- A leg on the long centre seam of a glass cutting table, where two of the frame's four welded modules meet. Heights count from the floor.
- It stands on an 80 x 100 plate whose top is at 142. With a 3 mm cap it must end at 754, level with the upper cross rail.
- One 100 wide face lies against the twin leg of the other module. Two M12 fitted bolts, 13 over the shank, cross the seam at 390 and 570. Their heads (18 across flats) and nuts can be reached only from the sides away from the seam.
- The opposite face takes the upper cross rail, a tube of 80 x 100 with its middle at 704. Half of these rails carry air at 3 kPa, which must pass through; all legs are alike. Where air crosses the seam, a bead of sealant between the twin legs keeps it in.
- Lower rails, 80 x 100, join at 270.
- Load: 2.2 kN on average; allow 5 kN.
- 240 a year.

The leg carries little but must be bolted, welded and blown through, so a box section of 80 x 100 x 5 in S235 suits it. It matches the rails' width and is sawn to 609, which leaves room for the cap.

A bolt right through both legs would squeeze the tubes. Each bolt therefore clamps only the two walls that touch. The seam wall has a 13 hole, reamed together with its twin, and the wall opposite has a 30 hole that lets the head or nut and its socket through. Plugs close these holes later, because the leg is part of the air duct.

For the air, a 50 port goes through both walls at 704, inside the cross rail's 70 x 90 bore. This is the weakest section: about 1,140 mm² remain, and 5 kN gives 4.4 MPa.

CAD program (CadQuery, mm):

```python
"""Inner leg. z = 0 is its lower end, 142 above the floor."""

import cadquery as cq

TOOL_WAY = 30
FELT_Z = 900
WALL, CAP = 5, 3  # tube walls and end caps
LEG_X = 80
LEG_Y = 100
LEG_Z = 142
RAIL_H = 100
CROSS_BOLTS_Z, FITTED_D = (390, 570), 13  # DIN 609 bolts, in holes reamed through the levelled modules
AIR_PORT = 50
FELT_T = 4
BOARD_T = 22
BEARER_H = 120
BEARER_TOP = FELT_Z - FELT_T - BOARD_T
CROSS_TOP = BEARER_TOP - BEARER_H


def box_section(w, h, length, wall=WALL):
    """EN 10219 hollow section."""
    bore = (
        cq.Workplane("XY")
        .box(w - 2 * wall, h - 2 * wall, length, centered=(True, True, False))
        .edges("|Z")
        .fillet(wall)
    )
    return (
        cq.Workplane("XY")
        .box(w, h, length, centered=(True, True, False))
        .edges("|Z")
        .fillet(2 * wall)
        .cut(bore)
    )


result = (
    box_section(LEG_X, LEG_Y, CROSS_TOP - CAP - LEG_Z)
    .copyWorkplane(cq.Workplane("YZ", origin=(LEG_X / 2, 0, 0)))
    # Through a tube: the bolt clamps the far wall alone, and its tool passes the near one.
    .pushPoints([(0, z - LEG_Z) for z in CROSS_BOLTS_Z])
    .cboreHole(FITTED_D, TOOL_WAY, WALL)
    .pushPoints([(0, CROSS_TOP - RAIL_H / 2 - LEG_Z)])
    .hole(AIR_PORT)  # cushion air crosses to the next module
)
```
